We need a hub for each end of a walking toy's output axle, 40,000 a year. It runs in the gearbox wall and drives a crank connector that must slip when a leg is held. Datum z = 0 is the wall's outside, outward positive.

The wall is 1.5 mm thick, with a split round seat of 7.15 mm. The gears and spacer on the axle reach out to z = -2.8. The steel axle is a 3 mm hexagon up to z = 2.1, then a 2.8 mm spindle.

The connector turns on the spindle, with its thrust face at z = 3. Four spring fingers at 90 degrees carry noses of 0.8 mm radius, from z = 2.6 to 3.8, that reach 12.8 mm from the axis when free. Three lugs, 25.7 mm across, end at z = 6.95. A closing ring with a 26.2 mm spigot fills z = 7.2 to 9.2, under a 28 mm shoulder. It is welded in ultrasonically: the last 1 mm of the spigot, next to the shoulder, is moulded 0.3 mm larger and melts into the cup.

It should slip near 0.11 N m, and the crank must be able to move by half a turn.

The hub is bearing, coupling and clutch housing at once, so it is moulded in acetal, which runs well in the case and stands the brief rubbing of the clicking noses, which are acetal too.

A 7 mm journal sits between an inner collar and an outer shoulder, both 10 mm across. They hold the axle endways, and the split case closes over the journal.

A hexagonal hole, 0.03 mm tight, takes the torque over 4.8 mm. At 0.11 N m, half of each flat bears about 10 MPa on average. The hole narrows at z = 2.1, so the hub stops on the end of the hexagon and needs no setting.

The cup is 28 mm wide with a 24.8 mm bore. Twelve flutes, 0.35 mm deep, receive the four noses together every 30 degrees, so six clicks make half a turn. The slip torque is to be tested. Above the flutes the cup widens to 26.2 mm, which clears the lugs and seats the closing ring.

The part in CadQuery (millimetres):

```python
"""Axle hub. White cup on each end of the hex axle. Its journal runs in the case wall, whose outside is z = 0, between a shoulder and a collar."""

import math
import cadquery as cq

CELL = 10  # from the axle's middle to the wall's outside
WALL = 1.5
EDGE = 0.3
LEAD_IN = 0.4
DRAFT = 0.5  # of the cup's outside and its mouth
PLAY = 0.2  # between the collar and the wall; also the chamfer on the cup's lip
GAP = 0.1  # end play between neighbours
SLOPE = math.tan(math.radians(DRAFT))
HEX_AF = 3
HEX_LENGTH = 24.2
SPINDLE_D = 2.8
TRAIN_HALF = 7.3  # room for the gears, to each side of the axle's middle
HUB_D, HUB_BORE_D, HUB_JOURNAL_D, HUB_SHOULDER_D = 28, 24.8, 7, 10
HUB_BACK = 0.7
HUB_SEAM = 9.2
HUB_ROUND = 2
HUB_FLOOR = HUB_BACK + WALL
HUB_CAP = 2.9  # the hub's face opposite the connector's thrust face
HUB_COLLAR = -WALL - PLAY  # its face, inside the wall
HUB_PUSH = 0.03  # a light fit on the hexagon and on the spindle's root
HUB_STEP, HUB_MOUTH_D = 5, 26.2  # above the flutes, the seat of the welded rim
RIM_FOOT = 7.2
CLICKS, FLUTE_D, FLUTE_DEEP = 12, 2, 0.35  # each clutch slips near 0.11 N m, and walking asks 0.05 of it at most


def bore_lead_in(diameter, z=0):
    """Countersink at the lower end of a bore."""
    return cq.Workplane(obj=cq.Solid.makeCone(diameter / 2 + EDGE, diameter / 2 - EDGE, 2 * EDGE, pnt=cq.Vector(0, 0, z)))


journal, shoulder, outer, bore, mouth = HUB_JOURNAL_D / 2, HUB_SHOULDER_D / 2, HUB_D / 2, HUB_BORE_D / 2, HUB_MOUTH_D / 2
start, hex_end, hole = TRAIN_HALF - CELL, HEX_LENGTH / 2 - CELL, (SPINDLE_D - HUB_PUSH) / 2
lean = (HUB_SEAM - HUB_BACK) * SLOPE
section = [
    (0, start), (shoulder, start), (shoulder, HUB_COLLAR - EDGE), (shoulder - EDGE, HUB_COLLAR), (journal, HUB_COLLAR), (journal, GAP),
    (shoulder - EDGE, GAP), (shoulder, GAP + EDGE), (shoulder, HUB_BACK), (outer - lean, HUB_BACK), (outer, HUB_SEAM - PLAY),
    (outer - PLAY, HUB_SEAM), (mouth, HUB_SEAM), (mouth, RIM_FOOT), (mouth - (RIM_FOOT - HUB_STEP) * SLOPE, HUB_STEP),
    (bore + LEAD_IN, HUB_STEP), (bore, HUB_STEP - LEAD_IN), (bore, HUB_FLOOR), (journal, HUB_FLOOR), (journal - WALL / 2, HUB_CAP),
    (hole, HUB_CAP), (hole, hex_end), (0, hex_end),
]
part = (
    cq.Workplane("XZ")
    .polyline(section)
    .close()
    .revolve(360, (0, 0), (0, 1))
    .edges(cq.selectors.RadiusNthSelector(-2))  # the cup's back edge, just inside the lip's radius
    .fillet(HUB_ROUND)
)

# flutes for the connector's clicks
flutes = (
    cq.Workplane("XY", origin=(0, 0, HUB_FLOOR))
    .polarArray(bore + FLUTE_DEEP - FLUTE_D / 2, 0, 360, CLICKS)
    .circle(FLUTE_D / 2)
    .extrude(HUB_STEP - HUB_FLOOR)
)
hexagon = (
    cq.Workplane("XY", origin=(0, 0, start))
    .polygon(6, HEX_AF - HUB_PUSH, circumscribed=True)
    .extrude(hex_end - start)
    .rotate((0, 0, 0), (0, 0, 1), 30)
)

result = part.cut(flutes).cut(hexagon).cut(bore_lead_in(HEX_AF + EDGE, start))
```
